The robot's head turns on a vertical spindle, and that spindle is yours. z = 0 is the underside of the shoulder deck, which is 6 thick and has a 35 opening.

Below it are two 6805 bearings (25 × 37 × 7), at z −7 to 0 and −30 to −23. Above it comes the drive gear: 28 bore, 8 thick, top face at z 22. The head's post, 40 square with an 18 bore, stands at z 27. Four M4 screws at (±14, ±14) go up through the gear and into the post, and must clamp your part between them.

Two leads, 6 and 4 in diameter, run up the middle, side by side. The finished head must lift out of its bearings by hand once its retainer is off.

A hand leaning on the head gives 150 N down, 140 from the axis. The drive peaks at 3 N m. 50 a year.

Leaning makes 150 × 0.14 = 21 N m, greatest at the upper bearing. A journal 25 outside and 15 inside has 1,331 mm³ there and sees 16 MPa, so 6061-T6 does, and it keeps the head light. The 15 bore passes both leads.

The part is turned: bearing and gear seats in one set-up, so the gear runs true to the bearings, and the post's pilot in the other.

The journal is 24.98, a sliding fit, so the head comes out by hand. Above z 0 the spindle steps to 27.97. This shoulder rests on the upper bearing's inner ring and carries the head's weight, and the same diameter centres the gear. A circlip groove just below z −30 keeps the head from lifting.

A 50 flange, 5 thick, fills the space between gear and post. Its four 4.5 holes let the M4 screws clamp all three. A 3 mm spigot centres the post's bore.

The part in CadQuery (millimetres):

```python
"""Neck spindle."""

import cadquery as cq

LEAD = 0.5
CLEAR = {3: 3.4, 4: 4.5, 5: 5.5, 6: 6.6, 8: 9}


def four(x, y):
    return [(x, y), (-x, y), (-x, -y), (x, -y)]


B6805 = (25, 28.8, 37, 7)
PORTS = four(14, 14)
SHOULDER_Z = 722
SIDE = 70
LID_Z = SHOULDER_Z + SIDE / 2
CUP_DEPTH = 30
CLIP_D = 23.9
CLIP_W = 1.3
CLIP_LAND = 5
SHOULDER_D = 28
PAN_GEAR_Z = 771
PAN_GEAR_T = 8
NECK_FLANGE_D = 50
NECK_FLANGE_T = 5
NECK_BORE = 15
POST_BORE = 18
NECK_SEAT = PAN_GEAR_Z + PAN_GEAR_T - LID_Z
NECK_JOURNAL = B6805[0] - 0.02  # a sliding fit: the finished head goes into its bearings, and comes out, by hand
NECK_OUT = [(NECK_JOURNAL - 1, -CUP_DEPTH - CLIP_LAND), (NECK_JOURNAL, LEAD - CUP_DEPTH - CLIP_LAND), (NECK_JOURNAL, 0), (SHOULDER_D - 0.03, 0), (SHOULDER_D - 0.03, NECK_SEAT), (NECK_FLANGE_D, NECK_SEAT), (NECK_FLANGE_D, NECK_SEAT + NECK_FLANGE_T),
            (POST_BORE - 0.06, NECK_SEAT + NECK_FLANGE_T), (POST_BORE - 0.06, NECK_SEAT + NECK_FLANGE_T + 2.5), (POST_BORE - 1.06, NECK_SEAT + NECK_FLANGE_T + 3)]
NECK_IN = [(NECK_BORE + 2, NECK_OUT[0][1]), (NECK_BORE, NECK_OUT[0][1] + 1), (NECK_BORE, NECK_OUT[-1][1])]
NECK_CLIP = (CLIP_D, -CUP_DEPTH - CLIP_W, -CUP_DEPTH)


def turn(outside, inside):
    """Revolves (diameter, place) points about Z."""
    points = [(d / 2, z) for d, z in outside + inside[::-1]]
    return cq.Workplane("XZ").polyline(points).close().revolve(360, (0, 0, 0), (0, 1, 0))


def groove(d, start, end):
    return turn([(d + 10, start), (d + 10, end)], [(d, start), (d, end)])


holes = (
    cq.Workplane("XY", origin=(0, 0, NECK_SEAT))
    .pushPoints(PORTS)
    .circle(CLEAR[4] / 2)
    .extrude(NECK_FLANGE_T)
)

spindle = turn(NECK_OUT, NECK_IN).cut(groove(*NECK_CLIP)).cut(holes)

result = spindle
```
